Cover for a drone's battery and flight board, against sun and showers. A Wi-Fi aerial sits inside, so it must pass radio. Heights are from the arms' top faces; y runs toward the tail from the aircraft's centre.

Inside: a frame plate, 75 mm wide, from y = −52 to 41, its nose corners cut at 45° by 15.5 mm; a battery housing, 57 mm wide, from y = −57 to 33, its nose corners cut likewise by 11.7 mm, with leads out to −62, and above it a 42 × 64 mm board centred at y = −8, whose screw heads reach 49.4 mm. The 52 × 35 mm pack slides in from the tail, its underside at 4.4 mm, over a 14 mm wide latch that a finger presses down.

Four arms, 8 mm wide and 4 mm thick, leave on the diagonals; the cover is held to them 60 to 64 mm from the centre. An antenna seat on top needs M2 holes at (±4, −46.5) and a 3 mm lead hole at (0, −56.5). The whole aircraft is short of mass. 3,000 a year.

Mass decides the process. The skin is about 22,000 mm², so in 0.8 mm ABS it weighs some 18 g; a moulding that fills reliably, at 1.5 mm, would nearly double that. Vacuum forming also needs only a one-sided tool, which suits 3,000 a year. ABS lets radio through.

The foot measures 84 × 117 mm with its brim. The walls lean inward, about 10° at the sides and 3° at the nose, so the sheet lifts off the tool. The crown has a panel sunk by 1.5 mm; even there 1.3 mm remains above the screw heads.

Four channels, 13 mm wide, lie over the arms and run out to 79.5 mm, which gives ties something to draw down. After forming, the router trims the edge and cuts the tail hatch. It is 54 × 37 mm, about 1 mm clear round the pack, and dips 4.3 mm in the middle for the finger on the latch.

CAD program (CadQuery, mm):

```python
"""Canopy. Origin on the aircraft's axis, level with the foot, 3 mm below the arms' top faces.

The levels among the constants, such as ARM_TOP and CANOPY_Z, count from 76 mm below those faces.
"""

import math
import cadquery as cq

M2_CLEAR = 2.2
ARM_ANGLES = (135, 45, 315, 225)  # rotors 1 to 4
ARM_TOP = 76
ARM_W = 8
BOLT_U = 45
CANOPY_T = 0.8
CANOPY_Z, LEDGE_Z, CROWN_Z = 73, 123, 129
CANOPY_FOOT, CANOPY_LEDGE = (41, 47, 85, -68, 16), (32.5, 37, 74.5, -65, 12)
CROWN_FOOT, CROWN_TOP = (24.5, 28, 64, -52.5, 10), (19.5, 23, 60, -50, 8)
SHOULDER_R, CROWN_R, CROWN_ROOT_R = 6, 3, 2
PANEL_W, PANEL_FROM, PANEL_TO, PANEL_DEPTH, PANEL_BANK = 28, -41.5, 15, 1.5, 3
BUMP_Y, BUMP_L, BUMP_W, BUMP_H = -15.5, 9, 6.5, 1.8
BRIM = 1
TAB_W, TAB_TO, TAB_STEP_U, TAB_STEP = 13, 79.5, 68, 1.7
HATCH_W, HATCH_FROM, HATCH_TO, HATCH_R = 54, 79.5, 116.5, 3.5
HATCH_DIP = 4.3  # under the latch
ANTENNA_Y = -56.5
COAX_HOLE = 3
SEAT_SCREWS = [(-4, -46.5), (4, -46.5)]
LATCH_W = 14
BAY_TAIL = 33


def both_sides(half):
    return [*half, *[(-x, y) for x, y in reversed(half)]]


def level_edges(part, z):
    return part.edges().filter(lambda e: all(abs(e.positionAt(s).z - z) < 0.001 for s in (0, 0.5, 1)))


def rounded(points, radius, z):
    """A closed outline at height z, with all its corners rounded."""
    face = cq.Face.makeFromWires(cq.Wire.makePolygon([cq.Vector(x, y, z) for x, y in points], close=True))
    return face.fillet2D(radius, face.Vertices()).outerWire()


def rounded_rect(length, width, radius, y, z):
    return rounded(both_sides([(length / 2, y - width / 2), (length / 2, y + width / 2)]), radius, z)


def plan(sizes, z=0, inset=0):
    """The body's outline: square at the tail, tapered at the nose."""
    half, tail, diagonal, nose, radius = (v - inset * k for v, k in zip(sizes, (1, 1, math.sqrt(2), -1, 1)))
    return rounded(both_sides([(diagonal + nose, nose), (half, half - diagonal), (half, tail)]), radius, z)


def between(low, high, z0, z1, z):
    return [a + (b - a) * (z - z0) / (z1 - z0) for a, b in zip(low, high)]


def wall_plan(z):
    return between(CANOPY_FOOT, CANOPY_LEDGE, CANOPY_Z, LEDGE_Z, z)


def canopy_tab(inset):
    """The channel that lies over an arm, with a step near its root."""
    top, half = ARM_TOP - CANOPY_Z + CANOPY_T - inset, ARM_W / 2 + 0.3 + CANOPY_T - inset
    step = TAB_STEP_U - inset / 2
    section = (
        cq.Workplane("YZ")
        .polyline(both_sides([(half + 0.4, 0), (half - 0.4, 6)]))
        .close()
        .extrude(2 * TAB_TO)
    )
    return (
        cq.Workplane("XZ")
        .polyline([(BOLT_U, 0), (TAB_TO + 5, 0), (TAB_TO + 4, top), (step + 1, top), (step - 1, top + TAB_STEP), (BOLT_U, top + TAB_STEP)])
        .close()
        .extrude(TAB_W, both=True)
        .intersect(section)
    )


def canopy_skin(inset):
    """The canopy as a solid, from its foot upward: its outside at inset 0, the forming tool at CANOPY_T."""
    ledge, crown = LEDGE_Z - CANOPY_Z - inset, CROWN_Z - CANOPY_Z - inset
    floor, panel_l, panel_y = crown - PANEL_DEPTH, PANEL_TO - PANEL_FROM, (PANEL_TO + PANEL_FROM) / 2

    walls = [plan(CANOPY_FOOT, 0, inset), plan(wall_plan(LEDGE_Z - inset), ledge, inset)]
    skin = cq.Workplane(obj=cq.Solid.makeLoft(walls, True))
    skin = level_edges(skin, ledge).fillet(SHOULDER_R - inset)

    root = plan(CROWN_FOOT, ledge, inset / 2)
    skin = skin.union(cq.Solid.makeLoft([root, plan(CROWN_TOP, crown, inset / 2)], True))
    skin = level_edges(skin, crown).fillet(CROWN_R - inset)

    def at_root(e):
        return cq.Vertex.makeVertex(*e.positionAt(0.5).toTuple()).distance(root) < 0.01

    skin = level_edges(skin, ledge).filter(at_root).fillet(CROWN_ROOT_R + inset)

    panel = [
        rounded_rect(PANEL_W - less + inset / 2, panel_l - less + inset / 2, 5 - less / 2, panel_y, z)
        for z, less in ((crown, 0), (floor, 2 * PANEL_BANK))
    ]
    skin = skin.cut(cq.Workplane(obj=cq.Solid.makeLoft(panel, True)))

    def in_panel(e):
        middle = e.positionAt(0.5)
        return abs(middle.x) < PANEL_W / 2 + 1 and abs(middle.y - panel_y) < panel_l / 2 + 1

    skin = level_edges(skin, crown).filter(in_panel).fillet(CROWN_R - inset)
    skin = level_edges(skin, floor).filter(in_panel).fillet(CROWN_ROOT_R + inset)

    bump = rounded_rect(BUMP_L - inset, BUMP_W - inset, 2.6 - inset / 2, BUMP_Y, floor)
    skin = skin.union(cq.Workplane(obj=bump).toPending().extrude(BUMP_H, taper=30))
    skin = level_edges(skin, floor + BUMP_H).fillet(1.5 - inset)

    tab = canopy_tab(inset)
    for angle in ARM_ANGLES:
        skin = skin.union(tab.rotate((0, 0, 0), (0, 0, 1), angle))
    return skin


def canopy_trim():
    """The brim and tabs, within the line along which the formed sheet is cut."""
    trim = cq.Workplane(obj=plan(CANOPY_FOOT, inset=-BRIM)).toPending().extrude(CANOPY_T)
    strip = cq.Workplane("XY").box(2 * TAB_TO, TAB_W, CANOPY_T, centered=(True, True, False))
    for angle in ARM_ANGLES[:2]:
        trim = trim.union(strip.rotate((0, 0, 0), (0, 0, 1), angle))

    def beside_tab(e):
        v = e.Center()
        return abs(abs(abs(v.x) - abs(v.y)) / math.sqrt(2) - TAB_W / 2) < 0.001 and math.hypot(v.x, v.y) < TAB_STEP_U

    return trim.edges("|Z").filter(beside_tab).fillet(1.6)


def hatch():
    """The battery's opening in the tail; heights are from the canopy's foot."""
    sill = HATCH_FROM - CANOPY_Z
    return (
        cq.Workplane("XZ", origin=(0, BAY_TAIL - 5, 0))
        .polyline(both_sides([(LATCH_W / 2 + 2, sill - HATCH_DIP), (LATCH_W / 2 + 2 + HATCH_DIP, sill), (HATCH_W / 2, sill),
                              (HATCH_W / 2, HATCH_TO - CANOPY_Z)]))
        .close()
        .extrude(-25)
        .edges("|Y")
        .fillet(HATCH_R)
    )


tab_ends = cq.Workplane("XY").polarArray(TAB_TO + 5, 45, 360, 4).box(10, 2 * TAB_W, 20)
seat_holes = cq.Workplane("XY").pushPoints(SEAT_SCREWS).circle(M2_CLEAR / 2).extrude(CROWN_Z)
coax_hole = cq.Workplane("XY").center(0, ANTENNA_Y).circle(COAX_HOLE / 2).extrude(CROWN_Z)

canopy = (
    canopy_skin(0)
    .union(canopy_trim())
    .cut(canopy_skin(CANOPY_T))
    .cut(tab_ends)
    .cut(hatch())
    .cut(seat_holes)
    .cut(coax_hole)
)

result = canopy
```
